A tray of microplates is lifted out by hand, with a handle at each side. Design the handle; we need 300 a year.

It stands on two spacers, 6 mm in diameter and 9 mm tall. Datum: midway between them, on their tops, with x pointing out over the tray's edge. M3 screws pass down through the spacers into the tray at y ±46. The tray's edge is cut back to x 15, so that gloved fingers can reach up from below.

When the tray is inside the machine, a wall stands at x 33. The pipetting head passes 8.5 mm above the datum, so nothing may rise higher, screw heads included.

The full tray weighs 45 N, and a careless user may put all of it on one handle. It is wiped with 70% ethanol.

Height is the tight limit: 8.5 mm, and a hand has to like what is left. The handle is a flat U, 8 mm thick, milled from aluminium 6061-T6 and anodised, which stands up to ethanol.

The grip is a bar 12 mm wide, from x 13 to 25. It overhangs the tray's edge and stays 8 mm from the wall. Between the legs are 80 mm for four gloved fingers. All top and bottom edges have 1.5 mm chamfers, and the outer corners an 18 mm radius.

With 45 N on the bar, 19 mm from the screws, each leg takes 45 x 19/2 = 428 N mm. Counting only the 6 mm of width beside the counterbore, stress is 428/(6 x 8²/6) = 7 MPa, so the chamfers cost nothing that matters.

The counterbores are 3 mm deep, just enough to sink the M3 cap heads flush under the passing head.

The part in FreeCAD (millimetres):

```python
"""Handle."""

import FreeCAD as App
import Part
from FreeCAD import Vector

CLEAR = {3: 3.4, 4: 4.5, 5: 5.5}
CBORE_D = 6
SIDES = (-1, 1)
HANDLE_L = 104
HANDLE_W = 31
HANDLE_BAR = 12
HANDLE_T = 8
HANDLE_BEVEL = 1.5
HANDLE_SCREWS = [s * (HANDLE_L - HANDLE_BAR) / 2 for s in SIDES]


def counterbore(shape, points, z, depth, d=CLEAR[3], bore=CBORE_D):
    tools = []
    for x, y in points:
        tools.append(Part.makeCylinder(d / 2, z, Vector(x, y, 0)))
        tools.append(Part.makeCylinder(bore / 2, depth, Vector(x, y, z - depth)))
    return shape.cut(tools)


def upright_edges(shape, x):
    return [e for e in shape.Edges
            if e.BoundBox.ZLength > HANDLE_T / 2 and abs(e.CenterOfMass.x - x) < 0.01]


x_end = -HANDLE_BAR / 2
x_grip = x_end + HANDLE_W

handle = Part.makeBox(HANDLE_W, HANDLE_L, HANDLE_T, Vector(x_end, -HANDLE_L / 2, 0))
handle = handle.cut(Part.makeBox(HANDLE_W - HANDLE_BAR, HANDLE_L - 2 * HANDLE_BAR, HANDLE_T,
                                 Vector(x_end, -HANDLE_L / 2 + HANDLE_BAR, 0)))
handle = handle.makeFillet(HANDLE_BAR + 6, upright_edges(handle, x_grip))
handle = handle.makeFillet(6, upright_edges(handle, x_grip - HANDLE_BAR))
handle = handle.makeFillet(4, upright_edges(handle, x_end))

rims = [e for e in handle.Edges if e.BoundBox.ZLength < 0.01]
handle = handle.makeChamfer(HANDLE_BEVEL, rims)
handle = counterbore(handle, [(0, y) for y in HANDLE_SCREWS], HANDLE_T, 3)

result = handle
Part.show(result)
```
